- Job: brace the support post of a robotic walker from both sides of the frame.
- Datum: the floor point midway between the two rear wheels.
- Side plates: upright, 305 mm to each side. Their top edges are 64 mm above a line through the axle (110 mm high) that rises 2.4 degrees forward, and run from 222 mm ahead of the axle to 45 mm behind it. The arch is joined along them.
- Brace: two M5 bolts pass through each leg, 23 mm apart along it, centred 366 mm ahead, 897 mm high and 117 mm to each side. It needs a straight stretch there.
- A cross tube of 22 mm diameter passes behind the legs, its axis 342 mm ahead and 972 mm high; don't touch it.
- Load: 300 N up on one leg at the brace and 300 N down on the other.
- Indoors, often touched and wiped.
- Two a year.

One continuous tube joins both side plates and needs no joint at the top. I choose 304 stainless, 22 x 3 mm, bent and polished: it is handled and wiped, and polishing leaves no coating to chip.

The tube runs straight along each plate, then turns up through a 44 mm radius, twice its diameter. The legs lean forward 9.2 degrees and inward 14.8 degrees, which brings them to the brace's bolts. A 91 mm bend closes the top. It starts about 100 mm above the upper bolts, so the brace sits on straight tube.

The part of 300 N that acts square to a sloping leg is 90 N. If the leg took it alone as a cantilever of 0.73 m, the knee would see 66 N·m. On a section modulus of 753 mm³ that is 88 MPa, well under the yield of 304. The bolt holes are 5.5 mm, straight through both walls.

CAD program (FreeCAD, mm):

```python
"""Arch."""

from math import cos, radians, sin, tan
import FreeCAD as App
import Part
from FreeCAD import Vector

WHEEL_R = 110
FRAME_Y = 305  # middle of each side plate
SIDE_TILT = 2.4  # the side rails rise toward the front
SIDES = (-1, 1)  # left, right
ARCH_D, ARCH_WALL, ARCH_BEND_R, ARCH_TOP_R = 22, 3, 44, 91
ARCH_REAR, ARCH_KNEE, ARCH_UP = 51, -256, 75  # along and above the side rails' line through the axle
ARCH_LEAN, ARCH_SPREAD = 9.2, 14.8
BRACE_UP = 710  # its middle, measured up the plane of the arch from the knees
BRACE_PITCH = 23
CLEAR = {3: 3.4, 4: 4.5, 5: 5.5, 6: 6.6, 8: 9}
SIDE = App.Placement(Vector(0, 0, WHEEL_R), App.Rotation(Vector(0, 1, 0), SIDE_TILT))
ARCH = App.Placement(SIDE.multVec(Vector(ARCH_KNEE, 0, ARCH_UP)), App.Rotation(Vector(0, 1, 0), -ARCH_LEAN))


def at(place, x=0, y=0, z=0):
    """The point x, y, z of a place, in the frame that holds it."""
    return place.multVec(Vector(x, y, z))


def leg(side, x):
    """On an arch leg's axis behind the brace: x along the leg."""
    along = Vector(0, -side * sin(radians(ARCH_SPREAD)), cos(radians(ARCH_SPREAD)))
    return Vector(0, side * (FRAME_Y - BRACE_UP * tan(radians(ARCH_SPREAD))), BRACE_UP) + along * x


BRACE_BOLTS = [leg(side, k * BRACE_PITCH / 2) for side in SIDES for k in SIDES]


def fillet_polyline(corners, radii):
    """A wire through the corners, with an arc at each inner one."""
    edges = []
    start = corners[0]
    for before, corner, after, r in zip(corners, corners[1:], corners[2:], radii):
        u = (before - corner).normalize()
        v = (after - corner).normalize()
        half = u.getAngle(v) / 2
        arc_start = corner + u * (r / tan(half))
        arc_mid = corner + (u + v).normalize() * (r / sin(half) - r)
        arc_end = corner + v * (r / tan(half))
        edges.append(Part.LineSegment(start, arc_start).toShape())
        edges.append(Part.Arc(arc_start, arc_mid, arc_end).toShape())
        start = arc_end
    edges.append(Part.LineSegment(start, corners[-1]).toShape())
    return Part.Wire(edges)


def sweep_circle(path, corners, r):
    circle = Part.Circle(corners[0], corners[1] - corners[0], r)
    return path.makePipeShell([Part.Wire([circle.toShape()])], True, False)


def both_sides(left, middle=()):
    return [*left, *middle, *(Vector(p.x, -p.y, p.z) for p in reversed(left))]


ARCH_CORNERS = both_sides([at(SIDE, ARCH_REAR, -FRAME_Y, ARCH_UP), at(ARCH, y=-FRAME_Y)], [at(ARCH, z=FRAME_Y / tan(radians(ARCH_SPREAD)))])
ARCH_RADII = (ARCH_BEND_R, ARCH_TOP_R, ARCH_BEND_R)

path = fillet_polyline(ARCH_CORNERS, ARCH_RADII)
arch = sweep_circle(path, ARCH_CORNERS, ARCH_D / 2).cut(sweep_circle(path, ARCH_CORNERS, ARCH_D / 2 - ARCH_WALL))
for bolt in BRACE_BOLTS:
    base = ARCH.multVec(bolt - Vector(ARCH_D, 0, 0))
    axis = ARCH.Rotation.multVec(Vector(1, 0, 0))
    arch = arch.cut(Part.makeCylinder(CLEAR[5] / 2, 2 * ARCH_D, base, axis))

result = arch
Part.show(result)
```
